A cleaning robot stows its drain hose upright behind a rear door, held by a snap clip that staff use every day. The bracket for that clip is carried by the flat inner face of an upright on the robot's right, through two M4 screws on a level line, 20 mm apart, put in from the upright's far side. From the rear screw and that face, the clip's foot, 14 mm square with an M4 thread, sits at the same height, 128 mm toward the middle and 28 mm to the rear, and faces the door. Pressing the hose home pushes forward with about 30 N. The place is damp but above the spray; 1,500 are wanted each year.

One right-angle bend joins the two faces, so this is a laser-cut strip of galvanised sheet, which is enough for a damp place out of the spray.

The push acts across the flat of a long arm, and that sets the thickness. In 3.04 mm sheet, 24 mm wide, 30 N at 125 mm from the bend gives about 100 MPa and moves the clip by about 3 mm, counting the short leg up to its rear screw. In 1.9 mm sheet it would be about 260 MPa and 12 mm, and the clip would feel loose.

The thickness also carries the threads. The two holes in the short leg are tapped M4 and get four turns, so the screws need no nuts behind the bracket. The clip's hole is 4.5 mm, for a screw from behind into its foot. The arm runs 10 mm past that hole, which backs the whole 14 mm foot.

CAD program (CadQuery, mm):

```python
"""Hose bracket. It holds the drain hose's clip in the open, facing the service door.

It is drawn in its place in the robot: the origin lies on the floor between the drive wheels, the robot's left is +x, its nose points to -y, and z is up.
The rear screw meets the upright's inner face at (-208.1, 132, 460)."""

import cadquery as cq

UPRIGHT_X = 210
HEAVY, LIGHT = 3.04, 1.9
BEND_R = {HEAVY: 4}
INNER_X = UPRIGHT_X - LIGHT
DRAIN = (-80, 309)
HOSE_Y = 178
HOSE_CLIP_Z, HOSE_CLIP_REACH, HOSE_BRACKET_W = 460, 18, 24
HOSE_BRACKET_SCREWS = [(y, HOSE_CLIP_Z) for y in (112, 132)]

face = HOSE_Y - HOSE_CLIP_REACH
end_x = DRAIN[0] + 10
end_y = HOSE_BRACKET_SCREWS[0][0] - 8
outer = (-INNER_X, face)
inner = (-INNER_X + HEAVY, face - HEAVY)

part = (
    cq.Workplane("XY", origin=(0, 0, HOSE_CLIP_Z))
    .polyline([
        (end_x, face),
        outer,
        (outer[0], end_y),
        (inner[0], end_y),
        inner,
        (end_x, inner[1]),
    ])
    .close()
    .extrude(HOSE_BRACKET_W / 2, both=True)
    .edges("|Z")
    .edges(cq.selectors.NearestToPointSelector((*outer, HOSE_CLIP_Z)))
    .fillet(BEND_R[HEAVY] + HEAVY)
    .edges("|Z")
    .edges(cq.selectors.NearestToPointSelector((*inner, HOSE_CLIP_Z)))
    .fillet(BEND_R[HEAVY])
)

screw_holes = (
    cq.Workplane("YZ", origin=(-INNER_X, 0, 0))
    .pushPoints(HOSE_BRACKET_SCREWS)
    .circle(4 / 2)
    .extrude(7, both=True)
)
clip_hole = (
    cq.Workplane("XZ", origin=(0, face, 0))
    .center(DRAIN[0], HOSE_CLIP_Z)
    .circle(4.5 / 2)
    .extrude(7, both=True)
)

result = part.cut(screw_holes).cut(clip_hole)
```
